An electronic compass has to stand clear of the steel in a rover, so it rides on a bridge above the deck. Two upright M10 studs, 165 mm to either side of the bridge's middle, carry it between a nut below and a nut above. The compass, 70 x 30 mm and 55 g, lies on top and is screwed from underneath by two M4 screws, 12 and 48 mm to the right of the middle. Nothing near it may be magnetic that need not be. It stands in the open; ten are built a year.

Aluminium does not disturb the compass, and a 30 x 30 x 2 mm tube of 6063-T6 of the compass's own width gives it a flat seat 24 mm wide between the rounded corners. Sawn to 380 mm, the bar runs 25 mm past each stud. The M4 screws, the M10 nuts and their studs must be of A4 stainless steel: ordinary steel ones are magnetic, and the screws sit right under the compass.

The M4 screws should grip only the top wall, or they would have to be 28 mm longer and would squeeze the tube. The lower wall therefore has 9 mm holes that let the heads and the key through, and the top has 4.5 mm ones.

The M10 nuts do clamp the full height. At each stud a 16.25 mm hole in the top wall takes a welded sleeve that stands on the lower wall and carries the clamping force. The lower wall has an 11 mm hole for the stud.

CAD program (FreeCAD, mm):

```python
"""Compass bar. The origin is in the middle of the tube; +x points to the rover's left and +z up."""

import FreeCAD as App
import Part
from FreeCAD import Vector

CLEAR = {3: 3.4, 4: 4.5, 5: 5.5, 6: 6.6, 8: 9, 10: 11, 12: 12.5}
TUBE_R = 3
CRUSH_HOLE = 16.25
BAR = 30
BAR_WALL = 2
BAR_L = 380
BAR_FOOT_X = 165
CAMERA_SCREWS = 36
SIDES = (1, -1)


def pair(distance, x=0, y=0):
    return [(x + s * distance / 2, y) for s in SIDES]


def rounded_bar(size, radius):
    box = Part.makeBox(BAR_L, size, size, Vector(-BAR_L / 2, -size / 2, -size / 2))
    return box.makeFillet(radius, [e for e in box.Edges if e.BoundBox.XLength > BAR_L / 2])


def holes(d, points, bottom=-BAR, top=BAR):
    return [Part.makeCylinder(d / 2, top - bottom, Vector(x, y, bottom)) for x, y in points]


bar = rounded_bar(BAR, TUBE_R).cut(rounded_bar(BAR - 2 * BAR_WALL, TUBE_R - BAR_WALL))

cutters = holes(CLEAR[10], pair(2 * BAR_FOOT_X))
cutters += holes(CRUSH_HOLE, pair(2 * BAR_FOOT_X), bottom=0)
cutters += holes(CLEAR[4], pair(CAMERA_SCREWS, -BAR))
cutters += holes(CLEAR[8], pair(CAMERA_SCREWS, -BAR), top=0)  # the screws' heads pass the lower wall

for cutter in cutters:
    bar = bar.cut(cutter)

result = bar.removeSplitter()
Part.show(result)
```
